This shell is the backbone of a small steering servo, built 100,000 times a year: gears run on top of it, and a motor and a potentiometer hang below. Measured from the case's middle (x) and floor (z), the motor, a 16 × 17 mm can with a 5 mm nose, has its front at x −10.25, z 21.3 and its pinion's top at z 24.9; the potentiometer, 9.5 mm square and 5 mm deep, has its front at x 10.1, z 22, and its 3 mm shaft runs up through a 5 × 9 × 2.5 mm ball bearing at z 27, which needs a seat in its bore for 128 N. Two 2 mm gear pins have their feet at x −1.1, z 22, in a 3.6 mm bush, and at x −10.7, z 26, inside a turning wheel's 7.5 mm hollow with its roof at z 29.4; covers meet the shell at z 5.2 and 26, within 42 × 21 mm, and four 2 mm screws pass at x ±17.8, y ±7.5. The motor's pinion drives a 15.4 mm wheel on the first pin, from z 23.65; the hollow wheel is 16.3 mm across, from z 25.1. The motor's front has two M1.6 threads at y ±5.5, and a board 16.4 mm wide rests against the shell with its top at z 4.

The two sides need a floor between them, so I mould one shell from both ends with a 1.3 mm deck across it. PA6-GF30 is stiff enough to hold the gear centres without metal. The second pin stands over the motor's pinion, so a 7 mm cap covers the pinion and a 4.2 mm boss on top takes the pin, pressed 3.2 mm deep into a 1.98 mm hole. That leaves 0.8 mm of plastic between the pin and the pinion's room.

The bearing slides onto a 4.98 mm journal, hollow for the potentiometer's shaft. At its shoulder, 128 N × 1.25 mm gives about 16 MPa. Three 1 mm ribs brace the post below.

The motor's nose sits in a 5.02 mm pilot, because that fit sets the first gear mesh. Walls start at 1.2 mm with 0.5° of draft. Stepped laps at both seams locate the covers, with only 0.02 mm of play a side at the upper one, where the gear seats must line up. That is finer than ordinary moulding tolerance, so this lap is fitted in the tool after the first shots.

The part in build123d (millimetres):

```python
"""Middle case."""

import math
from build123d import *

CASE_L, CASE_W, CORNER_R = 41, 20.4, 1.5  # at the lower seam, where the case is widest
WALL = 1.2
DRAFT = 0.5
LOWER_SEAM = 5.2
UPPER_SEAM = 26
LAP_H, UPPER_SKIRT, LOWER_SKIRT = 0.8, 0.6, 0.8  # half laps that locate the shells
UPPER_LAP_PLAY = 0.02
SCREW_X, SCREW_Y = 17.8, 7.5
SCREW_HOLE_D = 2.2
MIDDLE_POST_R = 2.1
TOP_POST_R = 1.8
ROOT_R = 0.3
MESH_1, MESH_2 = (0.3, 11, 50, 9.15, 0.06), (0.3, 11, 53, 9.6, 0.06)
MESH_3, MESH_4 = (0.4, 11, 36, 9.6, 0.04), (0.5, 11, 33, 11.2, 0.04)
PRESSURE_ANGLE = 20
PINION_SHIFT = 0.4
WHEEL_D_MAX = 17.4  # the output gear's tips are turned down to clear the cover


def involute(angle):
    return math.tan(angle) - angle


def centres(mesh):
    return mesh[3]


def wheel_cut(mesh):
    """Module, teeth, shift and backlash. The wheel takes the shift that the centre distance leaves."""
    module, pinion_teeth, wheel_teeth, distance, backlash = mesh
    alpha, mean_teeth = math.radians(PRESSURE_ANGLE), (pinion_teeth + wheel_teeth) / 2
    working = math.acos(module * mean_teeth * math.cos(alpha) / distance)
    return module, wheel_teeth, round((involute(working) - involute(alpha)) * mean_teeth / math.tan(alpha) - PINION_SHIFT, 2), backlash


def tip_d(cut):
    return min(cut[0] * (cut[1] + 2 + 2 * cut[2]), WHEEL_D_MAX)


def wheel_d(mesh):
    return tip_d(wheel_cut(mesh))


OUTPUT_X = 10.1
CENTRE_X = OUTPUT_X - centres(MESH_4)
OUTER_X = CENTRE_X - centres(MESH_3)
MOTOR_X = CENTRE_X - centres(MESH_1)
LEAD_IN, FINE_LEAD_IN = 0.3, 0.15  # the finer one where the wall or the length has no room for more
PIN_TOP = 35.8
CENTRE_PIN_L = 13.8
OUTER_PIN_L = 9.8
PIN_ROOM_D, END_PLAY = 2.2, 0.2  # each pin, and the gears on it, have this much play between deck and cover
BUSH_L = 1.3
BUSH_BOSS_D = 6
BUSH_SEAT_D = 3.56
DECK_BUSH_TOP = 23.5
BUSH_PROUD = 0.1
WHEEL_2_Z = 25.1
PINION_2_Z = 29.3
OUTPUT_Z = 27
LOWER_BEARING = (5, 9, 2.5)  # open MR95
POST_SLIP = 0.02
JOURNAL_D = LOWER_BEARING[0] - POST_SLIP
DECK_Z, DECK_TOP, RIM_WALL = 22, 23.3, 1.5
CAP_D, CAP_TOP, CAP_ROOM_TOP, CAP_BOSS_D, CAP_BOSS_TOP, GEAR_GAP = 7, 26.4, 25.2, 4.2, PINION_2_Z - END_PLAY / 2, 0.15
PINION_ROOM_D, PIN_SEAT_D = 4.6, 1.98  # the outer pin is pressed into the cap's boss
CENTRE_PAD_D = 7  # under the centre pin's bush; it runs into the potentiometer's boss
POST_D, POST_RIB_T, POST_TOP = 5.9, 1, OUTPUT_Z + LOWER_BEARING[2] - 0.1
PARTITION_T, PARTITION_Z, REST_X, REST_T, REST_Y = 1.2, 11, 9, 1, 7.2
SLACK = 0.2  # room that the mouldings' scatter can't close
MOTOR_D = 16
MOTOR_L = 17
MOTOR_Z = 21.3
MOTOR_NOSE_D = 5
MOTOR_NOSE_H = 1.3
MOTOR_PLAY = 0.02
MOTOR_SCREW_Y = 5.5
MOTOR_SCREW_D = 1.6
MOTOR_SCREW_HOLE = 1.8
TAG_SEAT_H = 0.3
POT_W = 9.5
POT_H = 5
POT_PILOT_D = 4.2
POT_PILOT_H = 1
POT_SHAFT_D = 3
POT_PLAY = 0.1
POT_SCREW_X = 6.3
POT_SCREW_PILOT = 1.45
POT_BOSS_D = 3.4
BOARD_T = 0.8
BOARD_Z = MOTOR_Z - MOTOR_L - TAG_SEAT_H - BOARD_T
CORNERS = [(sx, sy) for sx in (-1, 1) for sy in (-1, 1)]
SCREWS = [(sx * SCREW_X, sy * SCREW_Y) for sx, sy in CORNERS]
MOTOR_SCREWS = [(MOTOR_X, s * MOTOR_SCREW_Y) for s in (-1, 1)]
POT_SCREWS = [(OUTPUT_X + s * POT_SCREW_X, 0) for s in (-1, 1)]
FROM_BASE = (Align.CENTER, Align.CENTER, Align.MIN)


def slope(height, angle=DRAFT):
    return height * math.tan(math.radians(angle))


def level(z):
    return Plane.XY.offset(z)


UPPER_INSET = slope(UPPER_SEAM - LOWER_SEAM)


def outline(z, inset=0.0):
    """The case's plan at height z, inset from its widest size."""
    with BuildSketch(level(z)) as plan:
        RectangleRounded(CASE_L - 2 * inset, CASE_W - 2 * inset, max(CORNER_R - inset, 0.5))
    return plan.sketch


def room(z, inset, post_r):
    """The plan of a shell's hollow, with a screw post in each corner."""
    with BuildSketch(level(z)) as plan:
        Rectangle(CASE_L - 2 * inset, CASE_W - 2 * inset)
        with Locations([(sx * (SCREW_X + post_r), sy * (SCREW_Y + post_r)) for sx, sy in CORNERS]):
            RectangleRounded(4 * post_r, 4 * post_r, post_r, mode=Mode.SUBTRACT)
        on_wall = [v for v in plan.vertices() if abs(v.X) > CASE_L / 2 - inset - 0.01 or abs(v.Y) > CASE_W / 2 - inset - 0.01]
        fillet(on_wall, 0.4)
    return plan.sketch


def discs(z, d, places):
    with BuildSketch(level(z)) as plan:
        with Locations(places):
            Circle(d / 2)
    return plan.sketch


def slabs(z, length, width, places):
    with BuildSketch(level(z)) as plan:
        with Locations(places):
            Rectangle(length, width)
    return plan.sketch


def drafted(plan, amount, angle=DRAFT):
    """A level plan extruded up or down, narrowing by the mould's draft as it goes."""
    wires = [face.outer_wire() for face in plan.faces()]
    ends = [wire.offset_2d(-slope(abs(amount), angle), kind=Kind.INTERSECTION).translate((0, 0, amount)) for wire in wires]
    return [Solid.make_loft(pair, ruled=True) for pair in zip(wires, ends)]


def hollow(plan, amount, angle=DRAFT):
    """A drafted pocket whose floor runs into its walls with a radius."""
    pocket, = drafted(plan, amount, angle)
    floor = pocket.faces().sort_by(Axis.Z)[-1 if amount > 0 else 0]
    return pocket.fillet(ROOT_R, floor.edges())


def mouth(d, x, z, way, size=LEAD_IN):
    """The lead-in of a bore on the centre line that runs from z up (way 1) or down (way -1)."""
    return Solid.make_cone(d / 2 + size, d / 2, size, Plane((x, 0, z), x_dir=(1, 0, 0), z_dir=(0, 0, way)))


def rim_at(part, z):
    """The outer edges of the flat faces that look up or down at height z."""
    faces = [f for f in part.faces().filter_by(Plane.XY) if abs(f.center().Z - z) < 1e-4]
    return [e for f in faces for e in f.outer_wire().edges()]


lap_top, rebate_top = UPPER_SEAM + LAP_H, LOWER_SEAM + LAP_H
pot_z, board_top = DECK_Z - POT_H, BOARD_Z + BOARD_T
output, centre, inner_w = [(OUTPUT_X, 0)], [(CENTRE_X, 0)], CASE_W - 2 * UPPER_INSET - WALL
with BuildPart() as case:
    add(drafted(outline(LOWER_SEAM), UPPER_SEAM - LOWER_SEAM))
    add(drafted(outline(UPPER_SEAM, UPPER_INSET + UPPER_SKIRT + UPPER_LAP_PLAY), LAP_H))
    chamfer(rim_at(case, lap_top), LEAD_IN)

    # The gear deck parts the gear room above from the motor's room below
    add(drafted(outline(LOWER_SEAM, LOWER_SKIRT), LAP_H), mode=Mode.SUBTRACT)
    add(hollow(room(rebate_top, WALL, MIDDLE_POST_R), DECK_Z - rebate_top), mode=Mode.SUBTRACT)
    add(hollow(room(lap_top, UPPER_INSET + RIM_WALL, TOP_POST_R + 0.1), DECK_TOP - lap_top), mode=Mode.SUBTRACT)
    extrude(discs(WHEEL_2_Z - 2 * SLACK, wheel_d(MESH_2) + 2 * SLACK, [(OUTER_X, 0)]), lap_top - WHEEL_2_Z + 2 * SLACK, mode=Mode.SUBTRACT)

    # Cap over the motor pinion: it carries the outer pin, and is open toward gear 1
    for d, top in ((CAP_D, CAP_TOP), (CAP_BOSS_D, CAP_BOSS_TOP)):
        with BuildSketch(level(DECK_TOP), mode=Mode.PRIVATE) as cap:
            with Locations((OUTER_X, 0)):
                Circle(d / 2)
            with Locations((CENTRE_X, 0)):
                Circle(wheel_d(MESH_1) / 2 + GEAR_GAP, mode=Mode.SUBTRACT)
        add(drafted(cap.sketch, top - DECK_TOP))
    extrude(discs(DECK_TOP, BUSH_BOSS_D, centre), DECK_BUSH_TOP - BUSH_PROUD - DECK_TOP)

    # Post of the lower bearing, braced by three ribs
    add(drafted(discs(DECK_TOP, POST_D + 0.1, output), OUTPUT_Z - DECK_TOP))
    extrude(discs(OUTPUT_Z, JOURNAL_D, output), POST_TOP - OUTPUT_Z)
    chamfer([e for e in rim_at(case, POST_TOP) if e.center().X > CENTRE_X], LEAD_IN)
    add(drafted(slabs(DECK_TOP, POST_RIB_T, inner_w, output), UPPER_SEAM - 0.1 - DECK_TOP))
    rib_l = CASE_L / 2 - UPPER_INSET - WALL + 0.2 - OUTPUT_X
    add(drafted(slabs(DECK_TOP, rib_l, POST_RIB_T, [(OUTPUT_X + rib_l / 2, 0)]), UPPER_SEAM - 0.1 - DECK_TOP))

    # Under the deck: the motor's seat, its partition, and the boss of the centre pin
    with BuildSketch(level(DECK_Z), mode=Mode.PRIVATE) as seat:
        with Locations((MOTOR_X, 0)):
            Circle(CAP_D / 2)
            SlotCenterToCenter(2 * MOTOR_SCREW_Y, 2.5 * MOTOR_SCREW_D, rotation=90)
        with Locations((CENTRE_X, 0)):
            Circle(CENTRE_PAD_D / 2)
    add(drafted(seat.sketch, MOTOR_Z - DECK_Z))
    partition_x = MOTOR_X + (MOTOR_D + PARTITION_T) / 2 + SLACK
    add(drafted(slabs(DECK_Z, PARTITION_T, inner_w, [(partition_x, 0)]), PARTITION_Z - DECK_Z))

    # Cradle and screw bosses of the potentiometer, short of its back so that the heads clamp it; two rests for the board
    with BuildSketch(level(DECK_Z), mode=Mode.PRIVATE) as cradle:
        with Locations(POT_SCREWS):
            Circle(POT_BOSS_D / 2)
        with Locations([(OUTPUT_X, s * (POT_W + POT_PLAY + REST_T) / 2) for s in (-1, 1)]):
            Rectangle(POT_W / 2, REST_T)
        with Locations(output):
            Rectangle(POT_W + POT_PLAY, POT_W + POT_PLAY, mode=Mode.SUBTRACT)
    add(drafted(cradle.sketch, SLACK - POT_H))
    rest_w = inner_w / 2 - REST_Y
    add(drafted(slabs(DECK_Z, REST_T + 0.2, rest_w, [(REST_X, s * (REST_Y + rest_w / 2)) for s in (-1, 1)]), rebate_top - DECK_Z))
    add(drafted(slabs(rebate_top, REST_T - 0.1, 1, [(REST_X, s * (REST_Y + 0.7)) for s in (-1, 1)]), board_top - rebate_top))

    # Holes
    with Locations((MOTOR_X, 0, MOTOR_Z)):
        Cone(PINION_ROOM_D / 2 + 0.04, PINION_ROOM_D / 2, CAP_ROOM_TOP - MOTOR_Z, align=FROM_BASE, mode=Mode.SUBTRACT)
        Cylinder((MOTOR_NOSE_D + MOTOR_PLAY) / 2, MOTOR_NOSE_H + 0.1, align=FROM_BASE, mode=Mode.SUBTRACT)
    add(mouth(MOTOR_NOSE_D + MOTOR_PLAY, MOTOR_X, MOTOR_Z, 1), mode=Mode.SUBTRACT)
    extrude(discs(MOTOR_Z, MOTOR_SCREW_HOLE, MOTOR_SCREWS), DECK_TOP - MOTOR_Z, mode=Mode.SUBTRACT)
    extrude(discs(DECK_BUSH_TOP, BUSH_SEAT_D, centre), -BUSH_L, mode=Mode.SUBTRACT)
    extrude(discs(DECK_BUSH_TOP, PIN_ROOM_D, centre), PIN_TOP - CENTRE_PIN_L - DECK_BUSH_TOP, mode=Mode.SUBTRACT)
    extrude(discs(CAP_BOSS_TOP, PIN_SEAT_D, [(OUTER_X, 0)]), PIN_TOP - OUTER_PIN_L - CAP_BOSS_TOP, mode=Mode.SUBTRACT)
    add([mouth(BUSH_SEAT_D, CENTRE_X, DECK_BUSH_TOP - BUSH_PROUD, -1, FINE_LEAD_IN), mouth(PIN_SEAT_D, OUTER_X, CAP_BOSS_TOP, -1, FINE_LEAD_IN)], mode=Mode.SUBTRACT)
    extrude(discs(DECK_Z, POT_PILOT_D + POT_PLAY, output), POT_PILOT_H + 0.1, mode=Mode.SUBTRACT)
    add(mouth(POT_PILOT_D + POT_PLAY, OUTPUT_X, DECK_Z, 1), mode=Mode.SUBTRACT)
    add(drafted(discs(DECK_Z, POT_SHAFT_D + POT_PLAY + 0.15, output), OUTPUT_Z + LOWER_BEARING[2] - DECK_Z), mode=Mode.SUBTRACT)
    extrude(discs(pot_z, POT_SCREW_PILOT, POT_SCREWS), POT_H, mode=Mode.SUBTRACT)
    with Locations([(x, y, rebate_top) for x, y in SCREWS]):
        Cone(SCREW_HOLE_D / 2 + slope(lap_top - rebate_top), SCREW_HOLE_D / 2, lap_top - rebate_top, align=FROM_BASE, mode=Mode.SUBTRACT)

result = case.part
```
